A shaker's table is kept from turning by leaf springs; this one joins a moving frame to the table's carrier. Datum: middle of the frame's grip, x towards the carrier.

- Grips at x=0 and x=144, each 12 mm long and 35 high, with M5 screws 8.5 mm above and below the middle.
- The carrier's end moves 5 mm to each side of straight, staying parallel, at up to 500 rpm for days on end.
- The leaf must be stiff in its own plane, where it carries up to 7.5 N m.
- Show it as it sits when the table is parked: the far grip 5 mm aside.
- Damp air, no lubrication.
- 4,000 a year.

Between the grips 132 mm is free. A strip of thickness t, bent 5 mm to an S, sees 3 x 193,000 x t x 5 / 132². At 0.8 mm that is 133 MPa. The load in its plane adds 7,500 / 163 = 46 MPa. About 180 MPa is modest for hard 301 spring steel, which also stands damp air; that matters at 30,000 bending cycles an hour.

The full 35 mm of height gives stiffness on edge, while 5 mm of sideways travel takes only about 7.5 N.

The leaf is laser-cut flat, 156 mm long, then polished, because cracks start at rough edges. Corners are rounded by 2 mm. The 5.3 mm holes leave a little play for setting the clamps. It isn't set to a bend: the offset shown is the spring held aside, and it is straight in the middle of its travel.

The part in CadQuery (millimetres):

```python
"""Inner leaf. Flat in mid-orbit; with the table parked it sits sprung one throw aside.

Drawn lying on its face: Y is the leaf's height, Z the way it bends, and z = 0 one face of the frame's grip.
"""

import cadquery as cq

THROW = 5
LEAF_H = 35
LEAF_T = 0.8
SPAN = 144
GRIP = 12
GRIP_SCREWS = [(0, -8.5), (0, 8.5)]
GRIP_HOLE = 5.3


def leaf_blank(thickness=LEAF_T):
    """Along X, from half a grip before the middle of one grip to half a grip past that of the other."""
    return (
        cq.Workplane("XY")
        .center(SPAN / 2, 0)
        .rect(SPAN + GRIP, LEAF_H)
        .extrude(thickness)
        .edges("|Z")
        .fillet(2)
        .faces(">Z")
        .workplane(origin=(0, 0, 0))
        .pushPoints(GRIP_SCREWS + [(x + SPAN, y) for x, y in GRIP_SCREWS])
        .hole(GRIP_HOLE)
    )


line = [(-GRIP / 2, 0), (GRIP / 2, 0), (SPAN - GRIP / 2, THROW), (SPAN + GRIP / 2, THROW)]
leaf = (
    cq.Workplane("XZ")
    .polyline(line + [(x, z + LEAF_T) for x, z in reversed(line)])
    .close()
    .extrude(LEAF_H / 2, both=True)
    .intersect(leaf_blank(THROW + LEAF_T))
)

result = leaf
```
